One of these brings a supply wire into a switch deck and holds a fixed contact there. Each switch has four, and two of them lie the other way up.

Datum: x outward from the shaft axis, in mm.
- The contact is a silver rivet, head 7, shank 3, at x 8.
- Guide ribs for a moving part end at x 3.7; the deck's barrier outside ends at x 41.
- The part stands on edge between two floors 9.2 apart, and leaves the deck through a slot 2.1 wide, x 14 to 22.
- A half-round key, radius 1.45, crosses the slot on one floor at x 19 and takes the pull of the wire.
- An M4 × 8 screw at x 27, on the contact's side, clamps two 1 mm ring lugs and a 0.9 mm spring washer.
- 30 A, at most 5 A/mm².
- 12,000 a year, indoors.

The slot sets the thickness at 2 mm and the floors set the width at 9 mm, so the part is a flat strip from x 4 to x 32. I take brass: it threads well, conducts well enough and can be tinned. At its weakest, beside the rivet hole or between the notches, it has (9 − 3) × 2 = 12 mm², which is 2.5 A/mm² at 30 A.

A round notch of R1.5 sits over the deck's key. Since two of the four lie the other way up, I notch both edges, and a single part serves all four places.

Two millimetres would give an M4 screw fewer than three threads. The die therefore draws a collar on the side away from the lugs, 5.4 mm across and 1.2 mm high. One 6 mm across and 1.8 mm high can't be made: it takes π/4 × (6² − 3.7²) × 1.8 = 32 mm³ of brass, and the 3.7 mm hole for a forming tap frees at most π/4 × 3.7² × 2 = 21.5 mm³. Mine takes π/4 × (5.4² − 3.7²) × 1.2 = 15 mm³. The thread is 3.2 mm long, four and a half turns, as in a standard M4 nut. The screw reaches 5.1 mm, so it fills all of it.

Piercing, collaring, tapping and blanking all happen in the press, followed by tumbling and tinning.

The part in CadQuery (millimetres):

```python
"""Source terminal."""

import cadquery as cq

TERMINAL_T, TERMINAL_W, TERMINAL_FROM, TERMINAL_TO, TERMINAL_COLLAR = 2, 9, 4, 32, 1.2
COLLAR_D = 5.4  # the collar takes 15 mm3 of the 21.5 that its tapping hole frees
KEY_X = 19
KEY_R = 1.5
CLAMP_X = 27
RIVET_X = 8
RIVET_SHANK = 3


def collar(body, x, thread, d, t, high):
    """Adds a tapped collar on the inside of a sheet whose outside lies at z = 0."""
    plane = cq.Workplane("XY", origin=(x, 0, 0))
    outside = plane.circle(d / 2).extrude(t + high)
    bore = plane.circle(thread / 2).extrude(t + high)
    return body.union(outside).cut(bore)


def both(x, y):
    return [(x, -y), (x, y)]


# x is measured from the shaft; the clamp screw stands on z = 0
terminal = (
    cq.Workplane("XY", origin=(TERMINAL_FROM, 0, 0))
    .box(TERMINAL_TO - TERMINAL_FROM, TERMINAL_W, TERMINAL_T, centered=(False, True, False))
    .edges("|Z")
    .fillet(TERMINAL_T)
    .copyWorkplane(cq.Workplane("XY"))
    .pushPoints([(RIVET_X, 0)])
    .circle(RIVET_SHANK / 2)
    .cutBlind(TERMINAL_T)
    .copyWorkplane(cq.Workplane("XY"))
    .pushPoints(both(KEY_X, TERMINAL_W / 2))
    .circle(KEY_R)
    .cutBlind(TERMINAL_T)
)
terminal = collar(terminal, CLAMP_X, 4, COLLAR_D, TERMINAL_T, TERMINAL_COLLAR)

result = terminal
```
